- Closes the slanting rear of a cupboard in a corner TV cabinet, braces the case and anchors a wall strap. The same piece should fit left and right.
- Datum: the divider's outer rear corner. x runs outward, y runs forward. Sizes in mm.
- Divider: outer face on x = 0, going forward from y = 0.
- Side panel: 15 thick, x 258 to 273, rear edge at y = 273.
- Floor panel below and top above, 480 apart, both 15 thick MDF.
- Wall: parallel to this panel, 46 behind the line that joins the two panels' outer corners.
- Strap bracket: on the outer face, 70 below the top, two 3.5 mm screws 42 apart vertically with 12 in the wood. It pulls up to 235 N, 13 degrees off the panel's face.
- Top load: up to 400 N.
- Screwdriver assembly, with access from behind.
- Dry room, dark-walnut look inside. 20,000 a year.

Both neighbours meet this panel at 45 degrees, so I saw its upright edges with the blade tilted, from 15 mm MDF faced with walnut paper. A full bevel would end in a sharp edge that chips in the carton. I blunt it by 2 mm, which puts the outer face 2 mm beyond the corner line and 44 mm from the wall.

Every hole is symmetrical about the middle, so one piece serves both sides. Two cams, opening to the rear, and two dowels hold the top. Two dowels and two screws from below hold the floor panel.

Four pocket holes, two at each upright edge, let screws enter the side and the divider square to their surfaces. They tie the case against racking. The strap pulls mostly along the board, but the bracket holds it off the face, so the two screws are pried outwards as well. That joint is to be tested.

The part in FreeCAD (millimetres):

```python
"""Angled back, as it stands on the right.

The origin is not the brief's datum: it lies midway along the panel and in its thickness, at its lower end.
x runs along the panel from the divider to the side, y toward the wall, z up.
"""

import FreeCAD as App
import Part
from FreeCAD import Vector
from math import radians, sqrt, tan

WIDTH = 1213
HEIGHT = 559
BOARD = 15  # MDF, over its walnut paper
OVERHANG = 35
POST_W = 42
LOWER_RAIL_H, TOE = 40, 18
PAD_H = 6
BAY_W, STILE_W = 463, 25
ANGLED_LAND, POCKET_WEB = 2, 5  # blunts the bevelled edges of the angled backs; wood under a pocket screw's head
CAM_D, CAM_DEPTH, CAM_REACH = 15, 12, 34  # 15 mm cam for a 34 mm bolt
BOLT_BORE = 8
DOWEL_D, DOWEL_L = 6, 30
SPARE = 1  # at the floor of a dowel hole
BITE = 10
SCREWS = {"Case screw": (4, 40), "Back screw": (3.5, 16)}
PAN_HEADS = {"Back screw": (6.6, 2.9, 2.8)}  # head, its height, point
PILOT, SINK_D, DRILL_POINT = {3.5: 2.5, 4: 2.8}, 8, 118
CLEAR = 0.5
BRACKET_T = 4
BRACKET_PITCH = 42
STRAP_DROP = 70
ANGLED_FIXINGS, ANGLED_DOWELS = (-112, 112), (-80, 80)  # from the middle
POCKETS_Z = (-80, 80)  # from MID, which lies 7.5 below the panel's mid-height
RAIL_Z = PAD_H + TOE
DECK = RAIL_Z + LOWER_RAIL_H
CEILING = HEIGHT - BOARD
SOFFIT = CEILING - BOARD
MID = (DECK + SOFFIT) / 2
SIDE_X = WIDTH / 2 - OVERHANG - POST_W
DIVIDER_X = BAY_W / 2 + STILE_W
RUN = SIDE_X - DIVIDER_X
ANGLED_END = RUN / sqrt(2)  # its bevels lie on the side's rear edge and on the divider
ANGLED_EDGE = [(ANGLED_END + ANGLED_LAND - BOARD, -BOARD / 2), (ANGLED_END, BOARD / 2 - ANGLED_LAND), (ANGLED_END - ANGLED_LAND, BOARD / 2)]
ANGLED_SECTION = ANGLED_EDGE + [(-x, y) for x, y in reversed(ANGLED_EDGE)]
PANEL_H = CEILING - DECK
# Where the head of a pocket screw beds, square to the bevel
POCKET_X = ANGLED_END - (BOARD / 2 + POCKET_WEB) / sqrt(2)
POCKET_Y = BOARD / 2 - ANGLED_LAND - (BOARD / 2 - POCKET_WEB) / sqrt(2)


def pocket(z, screw):
    """Pockets for pan-head screws, whose rims bed on the cone that the drill leaves."""
    hole_r, sink_r, head_r = (SCREWS[screw][0] + CLEAR) / 2, SINK_D / 2, PAN_HEADS[screw][0] / 2
    slope = tan(radians(DRILL_POINT / 2))
    reach = 2 * BOARD
    seat = Vector(POCKET_X, POCKET_Y, z)
    axis = Vector(-1 / sqrt(2), 1 / sqrt(2), 0)
    low, high = (hole_r - head_r) / slope, (sink_r - head_r) / slope
    hole = Part.makeCylinder(hole_r, reach + low, seat - axis * reach, axis)
    cone = Part.makeCone(hole_r, sink_r, high - low, seat + axis * low, axis)
    sink = Part.makeCylinder(sink_r, reach - high, seat + axis * high, axis)
    return hole.multiFuse([cone, sink])


dowel_depth = SPARE + DOWEL_L - BITE
case_d, case_l = SCREWS["Case screw"]
back_d, back_l = SCREWS["Back screw"]

section = [Vector(x, y, 0) for x, y in ANGLED_SECTION]
back = Part.Face(Part.makePolygon(section + section[:1])).extrude(Vector(0, 0, PANEL_H))

# Upper end: cam bolts and dowels
down = Vector(0, 0, -1)
for x in ANGLED_FIXINGS:
    back = back.cut(Part.makeCylinder(BOLT_BORE / 2, CAM_REACH, Vector(x, 0, PANEL_H), down))
for x in ANGLED_DOWELS:
    back = back.cut(Part.makeCylinder(DOWEL_D / 2, dowel_depth, Vector(x, 0, PANEL_H), down))

# Lower end: case screws and dowels
for x in ANGLED_FIXINGS:
    back = back.cut(Part.makeCylinder(PILOT[case_d] / 2, case_l + CLEAR - BOARD, Vector(x, 0, 0)))
for x in ANGLED_DOWELS:
    back = back.cut(Part.makeCylinder(DOWEL_D / 2, dowel_depth, Vector(x, 0, 0)))

# Outer face: cams and the strap bracket's screws
inward = Vector(0, -1, 0)
for x in ANGLED_FIXINGS:
    back = back.cut(Part.makeCylinder(CAM_D / 2, CAM_DEPTH, Vector(x, BOARD / 2, PANEL_H - CAM_REACH), inward))
for s in (1, -1):
    start = Vector(0, BOARD / 2, PANEL_H - STRAP_DROP + s * BRACKET_PITCH / 2)
    back = back.cut(Part.makeCylinder(PILOT[back_d] / 2, back_l + CLEAR - BRACKET_T, start, inward))

# Pocket screws into the side and the divider
for z in POCKETS_Z:
    tool = pocket(MID - DECK + z, "Back screw")
    back = back.cut(tool).cut(tool.mirror(Vector(0, 0, 0), Vector(1, 0, 0)))

result = back
Part.show(result)
```
